Guards the electric actuator that lifts a mower's deck, on the right side. x runs forward from the rear fixing; depths are below the mounting plane; widths are from the actuator's centre plane.

- M6 threads in flat seats at x 0, 62 and 428 mm, on the centre plane.
- The actuator's rear pivot bolt, at x −26 and 80 mm deep, reaches 40.5 mm outboard.
- The rod's pin travels from x 336 to 426 mm, 64 to 79 mm deep.
- A moving bar below rises to 117.5 mm deep.
- The outboard side faces branches and hands, the inboard side faces the machine.
- The actuator's motor must lose heat, and water must run out.
- Removable with hand tools. 300 a year.

The job is to deflect branches, not to carry load, so 1.5 mm DC01 is enough, laser-cut, folded and powder coated.

The section is an uneven channel 92 mm wide. Its inside face is 44.5 mm from the centre plane and clears the pivot bolt by 4 mm. The outboard side hangs 92.5 mm below the seats, which hides the rod pin and most of the actuator yet stays 25 mm above the moving bar at its highest. A side 24 mm longer would hide more, but its edge would be a finger trap: the bar sinks to 132 mm deep and rises again, so the gap would close from 16 to 1 mm. Inboard, a 22 mm lip stiffens the edge and leaves the side open.

The length of 533 mm covers the rod pin's whole travel. Lower corners are rounded to 45 mm, so branches slide off.

Twelve chevron slots in the outboard side let heat out, and the open bottom drains. Below the slots, 15.5 mm of whole sheet is left along the edge, where branches rub. Three 6.6 mm holes in the top take the M6 screws from above. There is also one 4 mm hole in the side.

The part in FreeCAD (millimetres):

```python
"""Right lift cover. The rear fixing is at x = -374, the mounting plane at z = 681.5, the actuator's centre plane at y = 0; -y is outboard."""

import FreeCAD as App
import Part
from FreeCAD import Vector

EDGE_BREAK = 0.3  # brushed onto the cut edges of sheet pieces that are too large to tumble; screws and fittings cover the smaller round holes
CLEAR = {3: 3.4, 4: 4.5, 6: 6.6, 8: 9, 10: 11, 12: 13}  # clearance holes
BOX_TOP = 683
COVER_T, COVER_W, COVER_X, COVER_FOOT, COVER_R = 1.5, 92, (-390, 143), 589, 45  # the foot stays 25 above the moving bar, to spare fingers
COVER_LIP = 22  # on the inner side
COVER_SCREWS, COVER_BOLT_X = (-374, -312), 54
CHEVRONS, CHEVRON_X, CHEVRON_PITCH = 12, -208, 22.3
CHEVRON_Z, CHEVRON_H, CHEVRON_TIP, CHEVRON_W = 632, 55, 32, 11  # any higher, they would notch the inner lip too


def cut_edges(panel, thickness):
    """The rims of the sheet's outline and slots, on both skins."""
    edges = []
    for e in panel.Edges:
        across = abs(e.Length - thickness) < 0.01
        round_hole = len(e.Vertexes) == 1
        bend_line = e.BoundBox.XLength > 1 and e.CenterOfMass.z > BOX_TOP - 3 * thickness
        if not (across or round_hole or bend_line):
            edges.append(e)
    return edges


def right_lift_cover_blank():
    half, rise = COVER_W / 2, CHEVRON_H / 2

    # folded section, extruded along x
    section = [
        (half, BOX_TOP - COVER_LIP), (half, BOX_TOP), (-half, BOX_TOP), (-half, COVER_FOOT),
        (-half + COVER_T, COVER_FOOT), (-half + COVER_T, BOX_TOP - COVER_T),
        (half - COVER_T, BOX_TOP - COVER_T), (half - COVER_T, BOX_TOP - COVER_LIP),
    ]
    points = [Vector(COVER_X[0], y, z) for y, z in section]
    cover = Part.Face(Part.makePolygon(points + points[:1])).extrude(Vector(COVER_X[1] - COVER_X[0], 0, 0))

    # bends, outside and inside
    for z, radius in ((BOX_TOP, 2 * COVER_T), (BOX_TOP - COVER_T, COVER_T)):
        bends = [e for e in cover.Edges if e.BoundBox.XLength > 1 and abs(e.CenterOfMass.z - z) < 0.01]
        cover = cover.makeFillet(radius, bends)

    # rounded corners at the foot
    corners = [e for e in cover.Edges if e.BoundBox.XLength < 1 and abs(e.CenterOfMass.z - COVER_FOOT) < 0.01]
    cover = cover.makeFillet(COVER_R, corners)

    # chevrons and a small hole in the outboard side
    chevron = [(0, -rise), (CHEVRON_W, -rise), (CHEVRON_W + CHEVRON_TIP, 0), (CHEVRON_W, rise), (0, rise), (CHEVRON_TIP, 0)]
    tools = []
    for k in range(CHEVRONS):
        points = [Vector(CHEVRON_X + k * CHEVRON_PITCH + x, -half - 1, CHEVRON_Z + z) for x, z in chevron]
        tools.append(Part.Face(Part.makePolygon(points + points[:1])).extrude(Vector(0, COVER_T + 2, 0)))
    tools.append(Part.makeCylinder(4 / 2, COVER_T + 2, Vector(-344, -half - 1, 641), Vector(0, 1, 0)))

    # fixing holes in the top
    for x in (*COVER_SCREWS, COVER_BOLT_X):
        tools.append(Part.makeCylinder(CLEAR[6] / 2, COVER_T + 2, Vector(x, 0, BOX_TOP - COVER_T - 1)))
    return cover.cut(tools).Solids[0]


blank = right_lift_cover_blank()

result = blank.makeChamfer(EDGE_BREAK, cut_edges(blank, COVER_T))
Part.show(result)
```
